- Lets a narrow upright line of light into a monochromator; a second piece lets the chosen wavelength out. Its opening sets the bandwidth, which may be 2 nm at most, the optics' blur included.
- Optics: focal length 200 mm; grating with upright lines 833 nm apart. Rays arrive up to 8° from square.
- It lies on the upright face of a mount, 30 mm wide and 60 mm high, which stands on a flat bench. The beam's axis is 38 mm above the bench, midway across the face. Around it the mount has a recess 25.2 mm across.
- In front, a foam ring 30 mm outside and 20 mm inside presses on it round the beam.
- Fitters set it by hand, and the opening must stand parallel to the grating's lines.
- We need 2,000 a year.

Bandwidth is width x 833 / 200. An opening 0.25 mm wide gives 1.04 nm at most, which leaves the rest of the 2 nm for the optics' blur. It is 4 mm high.

Tilt would widen the line: 1° over 4 mm is 4 x sin 1° = 0.07 mm, over a quarter of the width. The piece therefore reaches down to the bench and stands on its straight 30 mm lower edge. That sets the opening upright and 38 mm high without a gauge. The rest covers the mount's face, 30 x 60 mm, which gives the bond its area round the recess and the foam a flat seat.

The sheet is 0.2 mm thick. A ray at 8° shifts 0.2 x tan 8° = 0.03 mm on its way through; in 1 mm sheet it would shift 0.14 mm, more than half the opening.

Opening and outline are laser-cut together from 304 shim, so they stay square to each other. Stainless needs no coating, which would alter the opening.

The part in build123d (millimetres):

```python
"""Slit, drawn lying flat about the beam's axis, with x pointing down. It stands on the bench with its lower edge, at x = 38, which sets the jaws upright."""

from build123d import *

UP = (Align.CENTER, Align.CENTER, Align.MIN)
CUT = Mode.SUBTRACT
RIM_Z = 50
CHASSIS_T = 3
DECK = RIM_Z + CHASSIS_T
BEAM_Z = 99
BENCH_T = 8
BENCH_Z = DECK + BENCH_T
BEAM_H = BEAM_Z - BENCH_Z
SLIT_W = 0.25
SLIT_L = 4
SLIT_T = 0.2
OPTIC_D = 25
MOUNT_H = 60
MOUNT_RIM = 2.5


def block(x0, x1, y0, y1, z0, z1, mode=Mode.ADD):
    with Locations(((x0 + x1) / 2, (y0 + y1) / 2, z0)):
        Box(x1 - x0, y1 - y0, z1 - z0, align=UP, mode=mode)


half = OPTIC_D / 2 + MOUNT_RIM
with BuildPart() as slit:
    block(BEAM_H - MOUNT_H, BEAM_H, -half, half, 0, SLIT_T)
    Box(SLIT_L, SLIT_W, 1, mode=CUT)

result = slit.part
```
